Design the back wall of a benchtop steam autoclave. It closes the cabinet last but for the side and top covers. Datum: bench under the middle of the cabinet's front; x right, y back, z up, mm. Points are x/z.

The base's underside is at z 60. Its upstand is at y 656.8, with M5 at x 0 and ±290, z 73. Side skins have their insides at x ±343.8 and lap this wall from behind, M5 at ±331/110 and ±331/455. The top cover laps it too, M5 at ±300/547; its inside is at z 558.8, with a bend of 4 mm inside radius.

Through it pass a safety valve's 24 mm neck (-80/300), an M25 cable gland (270/320), 8 mm vent pipes (-222/498, -308/188), a G1/4 coupling (-262/100) and 20 mm fuse caps (255/460, 285/460). It carries a mains filter (M5, 270/425, 270/495) and a contactor (M5, 190/450, 190/520), 0.64 kg together. Inside it also needs M6 earth studs: for the cord at 215/360, and for leads to the partition (210/420), the side skins (±318/345) and the top cover (120/510).

A fan of 114 mm bore stands just inside at 205/146. Warm air gathers round -80/480. Fingers must stay out. We build 300 a year.

Air has to pass this wall and fingers must not. I chose 2 mm DC01, cut on a turret punch, bent and powder coated. The punch suits it because the vents are one slot repeated 130 times.

Each slot is 20 x 5 mm, too narrow for a 12 mm finger. A field of 5 x 13 slots covers 116 x 113 mm, about the fan's bore, and opens 65 x 100 = 6,500 mm². A second field lets out the warm air above the vessel. The webs are 4 mm, twice the sheet's thickness, so the punch does not tear them.

Both sides turn forward 22 mm, which stiffens the tall edges and fits inside the side skins. The covers go on afterwards, when nobody can hold a nut inside, so their screws get 6.4 mm holes for clinch nuts.

The panel as drawn has no earth studs. All five M6 studs must be welded to its inside before coating, and masked, since powder would insulate the lugs. They need no holes.

The gland and the safety valve share one hole size, 25.5 mm. That leaves 0.75 mm round the valve's neck, so the vessel does not bear on the panel.

The part in CadQuery (millimetres):

```python
"""Rear panel."""

import cadquery as cq

HALF = 345
DEPTH = 660
FLOOR = 60
TOP = 560
SKIN = 1.2
SHEET = 2
BASE_T = 3
LIP = 22
INNER = HALF - SKIN
DECK = FLOOR + BASE_T
BACK = DEPTH - SKIN
VENT = (20, 5)
EDGE_BREAK = 0.3  # the panels' cut edges are brushed off by this much before coating; with 0 they are as cut

# Places on the panel are (x, z)
AXIS_X = -80
AXIS_Z = 300
TANK_VENTS = [(-222, 498), (-308, 188)]
FILL_IN = (-262, DECK + 37)
COIL_Z = 83
FAN = (205, DECK + COIL_Z)
PIPE_D = 8
MAINS_FILTER, CONTACTOR = (270, 460), (190, 485)
GLAND = (270, 320)
GLAND_D = 25
FUSE_CAPS = [(MAINS_FILTER[0] + x, MAINS_FILTER[1]) for x in (-15, 15)]
M5_CLEAR = 5.5
CLINCH_HOLE = 6.4
TOP_REAR_SCREWS = [(x, TOP - 13) for x in (-300, 300)]
SIDE_REAR_SCREWS = [(side * (HALF - 14), z) for side in (1, -1) for z in (110, 455)]
REAR_SCREWS = [(x, 73) for x in (-290, 0, 290)]
FILTER_SCREWS = [(x, z + dz) for x, z in (MAINS_FILTER, CONTACTOR) for dz in (-35, 35)]


def block(width, depth, radius):
    """A block as high as the panel, from the lips' ends back, with its rear corners rounded."""
    return (
        cq.Workplane("XY", origin=(0, BACK - LIP, FLOOR))
        .box(width, depth, TOP - FLOOR - 6, centered=(True, False, False))
        .edges("|Z and >Y")
        .fillet(radius)
    )


def break_edges(panel, t, edge):
    """Chamfers both sides of a sheet's outline."""
    if not edge:
        return panel
    return panel.faces("|Z or <Y").edges().filter(lambda e: abs(e.Length() - t) > 0.01).chamfer(edge)


def vents(panel, place, count, edge, pitch):
    x, z = place

    def grid():
        return cq.Workplane("XZ", origin=(x, BACK, z)).rarray(*pitch, *count)

    panel = panel.cut(grid().rect(*VENT).extrude(SHEET))
    if edge:
        panel = panel.cut(grid().rect(*(side + 2 * edge for side in VENT)).extrude(edge, taper=45))
    return panel


edge = EDGE_BREAK

panel = block(2 * INNER, LIP, 2 * SHEET).cut(block(2 * (INNER - SHEET), LIP - SHEET, SHEET))
panel = break_edges(panel, SHEET, edge)

for places, d in (
    ([GLAND, (AXIS_X, AXIS_Z)], GLAND_D + 0.5),
    (TANK_VENTS, PIPE_D + 2),
    ([FILL_IN], 14),
    (FUSE_CAPS, 20.5),
    (REAR_SCREWS + FILTER_SCREWS, M5_CLEAR),
    (TOP_REAR_SCREWS + SIDE_REAR_SCREWS, CLINCH_HOLE),
):
    panel = panel.cut(cq.Workplane("XZ", origin=(0, BACK, 0)).pushPoints(places).circle(d / 2).extrude(SHEET))

for place in (FAN, (AXIS_X, 480)):
    panel = vents(panel, place, (5, 13), edge, (24, 9))

result = panel
```
